This former carries a mains solenoid's winding, 5,000 turns needing 131 mm², insulates it from the iron at 1,500 V and guides a 13.2 × 9.5 mm plunger stem, up to 0.25 mm thicker, over 10 mm to z = 35.3. With z back from the pole faces, x towards the leads and y up, poles stand beyond y = ±6.2 at z = 0 to 7, a spring fills z = 7 to 8.5, yoke legs lie at y = ±13.25, and a bridge at z = 35.5 has an opening 3 mm wide and 13 mm high, through which a blade on the stem, 0.8 mm thick and 9.5 mm high, always runs. The coil enters from +x, 1.2 mm forward of its place, then moves back to engage keys at x = -5.5 to -6.7, z = 3.2 to 5, beyond y = ±5.4; two 2.7 mm leads leave rearward at x = 15.65, y = ±4.5, their 3.7 mm grips pulling with 12.5 N each, and 100,000 are needed a year.

Insulation, guide and coil support in one piece call for a moulding. I choose PA6-GF30 V0: stiff, flame retardant and fit for a warm coil.

The bore is 13.8 × 9.9 mm at its waist, z = 25.3, where the stem's tip stands when out. From there it opens 0.5 degrees per side both ways, so the mould's halves can draw. The tube round it is 16 × 12 mm, which leaves about 0.85 mm of wall at the thinnest. Slides form the winding's room, 24.3 mm long between the flanges.

Two pegs, 1 mm long, enter the bridge's opening with 0.15 mm play. At the front, 1.5 mm grooves take the keys, and cuts through the far wall let the keys in while the coil is still forward. The rear flange's upper and lower edges are bevelled by 0.5 mm to clear rounded corners in the iron. Its lead holes are 2.9 mm, too small for the grips, so the flange takes a tug on the leads.

The part in FreeCAD (millimetres):

```python
"""Bobbin."""

import math
import FreeCAD as App
import Part
from FreeCAD import Vector

STROKE = 10
SHEET = 0.5  # the laminations: electrical steel strip, bought with insulating varnish on both faces
PLATE = 1.2
GAUGE = SHEET / 2  # each stack is gauged to within this before riveting, by a sheet more or less
YOKE_SHEETS = 22
POLE_W = 7
WINDOW_END = 35.5
SPLIT_SHEETS, PASSAGE_H = 6, 13  # the blade's way through the bridge, clear of it at any tilt
PASSAGE_W = SPLIT_SHEETS * SHEET
STACK = YOKE_SHEETS * SHEET
KEY_X = 3.2
KEY_L = 1.8
SIDE_SHEETS = 10
STEM_H = 9.5
TIP_GAP = 0.2  # lets the wings land first, and keeps residual magnetism from holding the plunger
STEM_L = WINDOW_END - TIP_GAP
BLADE_T = 0.8
CORE = 2 * SIDE_SHEETS * SHEET + BLADE_T
PLUNGER_W = CORE + 2 * PLATE
DRAFT, ROOT_R = 0.5, 0.4
SIDE_PLAY, TOP_PLAY = GAUGE + 0.35, 0.4  # a thick stack still runs, with its paint
BORE_W, BORE_H, BORE_R, LEAD_IN = PLUNGER_W + SIDE_PLAY, STEM_H + TOP_PLAY, 0.3, 0.3
WAIST = STEM_L - STROKE  # the bore is narrowest where the stem's tip stands when it is out
TUBE_W, TUBE_H, TUBE_R = 16, 12, 1.2
GUIDE_W, GUIDE_FRONT, GUIDE_R = 16.8, 2.5, 1.2
CLIP_ROOM = 1.5
BOBBIN_FRONT = POLE_W + CLIP_ROOM
CHEEK_T, REAR_CHEEK_T, CHEEK_H, CHEEK_R = 1.5, 1.2, 26, 3  # the bobbin's flanges
CHEEK_NEAR, CHEEK_NOSE_H, CHEEK_SHOULDER = 20, 14, 11
FAR_SHOULDER, FAR_SHOULDER_R = 12.5, 1.5
CHEEK_FAR, CHEEK_FAR_H = 14.4, 10
CHEEK_BEVEL = 0.5  # the rear flange clears the window's round corners, and lies flat on the bridge
LUG_X, LUG_Y, LUG_L, LUG_TOP, LUG_W, LUG_H = 13.6, 4, 3.6, 1.4, 3.4, 1.5
EJECTOR_X, EJECTOR_Y, EJECTOR_D, EJECTOR_DEPTH = 11.3, 9.3, 3, 0.15
PEG_T, PEG_H, SEAT_PLAY = 1.2, 1, 0.15
AHEAD = PEG_H + 0.2
KEYWAY_X, KEYWAY_W, KEYWAY_Y = -(STACK + PLATE) / 2, PLATE + 2 * SEAT_PLAY, 4.6
ENTRY_Z, ENTRY_L = KEY_X + AHEAD - SEAT_PLAY, KEY_L + 2 * SEAT_PLAY  # the keys' way through the guide's far wall
COIL_FRONT, COIL_END = BOBBIN_FRONT + CHEEK_T, WINDOW_END - REAR_CHEEK_T
BUILD = 5.5
COIL_SIDE = TUBE_W / 2 + BUILD
PAD_T = 0.3
PAD_TOP = COIL_SIDE + PAD_T
LEAD_Y = 4.5
LEAD_HOLE_D = 2.9
GRIP_D = 3.7
LEAD_X = PAD_TOP + GRIP_D / 2
FUSE_PITCH = 3.7
FUSE_WIRE_D = 0.55
SKEIN_D = 0.3
START_W, START_DEPTH = 1, 0.7  # the sleeved start rises in a groove of the front flange, clear of the turns
START_Y = (FUSE_PITCH - FUSE_WIRE_D - SKEIN_D) / 2


def both_halves(upper):
    """The corners (x, y) of an outline that is symmetric about the X axis."""
    return upper + [(x, -y) for x, y in reversed(upper)]


def prism(points, along):
    """The polygon through the points, extruded by a vector."""
    return Part.Face(Part.makePolygon(points + points[:1])).extrude(along)


def rounded_rect(width, height, radius, z):
    x, y = width / 2 - radius, height / 2 - radius
    arcs = [
        Part.makeCircle(radius, Vector(cx, cy, z), Vector(0, 0, 1), start, start + 90)
        for cx, cy, start in ((x, y, 0), (-x, y, 90), (-x, -y, 180), (x, -y, 270))
    ]
    edges = []
    for arc, following in zip(arcs, arcs[1:] + arcs[:1]):
        edges += [arc, Part.makeLine(arc.Vertexes[-1].Point, following.Vertexes[0].Point)]
    return Part.Wire(edges)


def drafted_block(width, height, radius, z, end_z, draft):
    """A rounded block that has its full size at z, and narrows toward end_z by the draft."""
    inset = abs(end_z - z) * math.tan(math.radians(draft))
    return Part.makeLoft(
        [
            rounded_rect(width, height, radius, z),
            rounded_rect(width - 2 * inset, height - 2 * inset, radius - inset, end_z),
        ],
        True,
        True,
    )


def upright_edges(shape, x, y):
    """The edges along Z at (x, y) and (x, -y)."""
    return [
        e for e in shape.Edges
        if abs(e.CenterOfMass.x - x) < 1e-4 and abs(abs(e.CenterOfMass.y) - y) < 1e-4
    ]


def inner_edges(shape, z):
    """The inner outline of the flat face at height z."""
    face = next(f for f in shape.Faces if all(abs(v.Z - z) < 1e-4 for v in f.Vertexes))
    outer = face.OuterWire
    return next(w for w in face.Wires if not w.isSame(outer)).Edges


def winding_room(reach):
    """The room between the bobbin's flanges, which widens toward +X and -X by the draft, and the start's groove."""
    groove = Part.makeBox(
        reach - TUBE_W / 2, START_W, 2 * START_DEPTH,
        Vector(TUBE_W / 2, START_Y - START_W / 2, COIL_FRONT - START_DEPTH),
    )
    spread = reach * math.tan(math.radians(DRAFT))
    outline = [
        (-reach, COIL_FRONT - spread), (0, COIL_FRONT), (reach, COIL_FRONT - spread),
        (reach, COIL_END + spread), (0, COIL_END), (-reach, COIL_END + spread),
    ]
    room = prism([Vector(x, -reach, z) for x, z in outline], Vector(0, 2 * reach, 0))
    return room.fuse(groove)


def key_entry(side):
    """The way of the upper (1) or lower (-1) key through the guide's far wall."""
    width = TUBE_H - KEYWAY_Y
    return Part.makeBox(
        2 * CHEEK_NEAR, width, ENTRY_L,
        Vector(KEYWAY_X - KEYWAY_W / 2 - 2 * CHEEK_NEAR, side * (KEYWAY_Y + TUBE_H) / 2 - width / 2, ENTRY_Z),
    )


# flanges
outline = both_halves([(CHEEK_NEAR, CHEEK_NOSE_H / 2), (CHEEK_SHOULDER, CHEEK_H / 2),
                       (-FAR_SHOULDER, CHEEK_H / 2), (-CHEEK_FAR, CHEEK_FAR_H / 2)])
bobbin = prism([Vector(x, y, BOBBIN_FRONT) for x, y in outline], Vector(0, 0, WINDOW_END - BOBBIN_FRONT))
for x, y, radius in (
    (CHEEK_SHOULDER, CHEEK_H / 2, 2 * CHEEK_R),
    (-FAR_SHOULDER, CHEEK_H / 2, FAR_SHOULDER_R),
    (CHEEK_NEAR, CHEEK_NOSE_H / 2, CHEEK_R),
    (-CHEEK_FAR, CHEEK_FAR_H / 2, 2 * CHEEK_R),
):
    bobbin = bobbin.makeFillet(radius, upright_edges(bobbin, x, y))
bobbin = bobbin.cut(winding_room(2 * CHEEK_NEAR))

# bevels of the rear flange
for y in (CHEEK_H / 2, -CHEEK_H / 2):
    bevel = prism(
        [
            Vector(-CHEEK_NEAR, y + CHEEK_BEVEL, WINDOW_END),
            Vector(-CHEEK_NEAR, y, WINDOW_END + CHEEK_BEVEL),
            Vector(-CHEEK_NEAR, y - CHEEK_BEVEL, WINDOW_END),
            Vector(-CHEEK_NEAR, y, WINDOW_END - CHEEK_BEVEL),
        ],
        Vector(2 * CHEEK_NEAR, 0, 0),
    )
    bobbin = bobbin.cut(bevel)

# tube, square to the flanges so that the wire lies in layers
lean = TUBE_W / 2 * math.tan(math.radians(DRAFT))
half = [(0, TUBE_H / 2), (TUBE_W / 2, TUBE_H / 2 - lean), (TUBE_W / 2, lean - TUBE_H / 2)]
tube = prism(
    [Vector(x, y, BOBBIN_FRONT) for x, y in half + [(-x, -y) for x, y in half]],
    Vector(0, 0, WINDOW_END - BOBBIN_FRONT),
)
corners = upright_edges(tube, TUBE_W / 2, TUBE_H / 2 - lean) + upright_edges(tube, -TUBE_W / 2, TUBE_H / 2 - lean)
tube = tube.makeFillet(TUBE_R, corners)
bobbin = bobbin.fuse(tube).removeSplitter()

# guide
guide = drafted_block(GUIDE_W, TUBE_H, GUIDE_R, BOBBIN_FRONT, GUIDE_FRONT, DRAFT)
bobbin = bobbin.fuse(guide).removeSplitter()
bobbin = bobbin.makeFillet(ROOT_R, inner_edges(bobbin, BOBBIN_FRONT))

# bore
bore = drafted_block(BORE_W, BORE_H, BORE_R, WAIST, WAIST + WINDOW_END, -DRAFT)
bore = bore.fuse(bore.mirror(Vector(0, 0, WAIST), Vector(0, 0, 1)))
bobbin = bobbin.cut(bore)
bobbin = bobbin.makeChamfer(LEAD_IN, inner_edges(bobbin, GUIDE_FRONT))

# keyways, and the ways into them
keyways = Part.makeBox(KEYWAY_W, 2 * TUBE_H, ENTRY_Z + ENTRY_L, Vector(KEYWAY_X - KEYWAY_W / 2, -TUBE_H, 0))
bobbin = bobbin.cut(keyways).cut(key_entry(1)).cut(key_entry(-1))

# lugs
for y in (-LUG_Y, LUG_Y):
    lug = prism(
        [
            Vector(LUG_X + x, y - LUG_W / 2, BOBBIN_FRONT + z)
            for x, z in [(0, 0), (0, -LUG_H), (LUG_TOP, -LUG_H), (LUG_L, 0)]
        ],
        Vector(0, LUG_W, 0),
    )
    bobbin = bobbin.fuse(lug)

# ejector marks
for y in (EJECTOR_Y, -EJECTOR_Y):
    bobbin = bobbin.cut(Part.makeCylinder(EJECTOR_D / 2, EJECTOR_DEPTH, Vector(EJECTOR_X, y, BOBBIN_FRONT)))

# pegs, above and below the bore
peg_y = (PASSAGE_H - 2 * SEAT_PLAY - PEG_T) / 2
peg = drafted_block(PASSAGE_W - 2 * SEAT_PLAY, PEG_T, BORE_R, WINDOW_END, WINDOW_END + PEG_H, DRAFT)
for y in (peg_y, -peg_y):
    bobbin = bobbin.fuse(peg.translated(Vector(0, y, 0)))

for y in (LEAD_Y, -LEAD_Y):
    lead_hole = Part.makeCylinder(LEAD_HOLE_D / 2, REAR_CHEEK_T, Vector(LEAD_X, y, WINDOW_END - REAR_CHEEK_T))
    bobbin = bobbin.cut(lead_hole)

result = bobbin.removeSplitter()
Part.show(result)
```
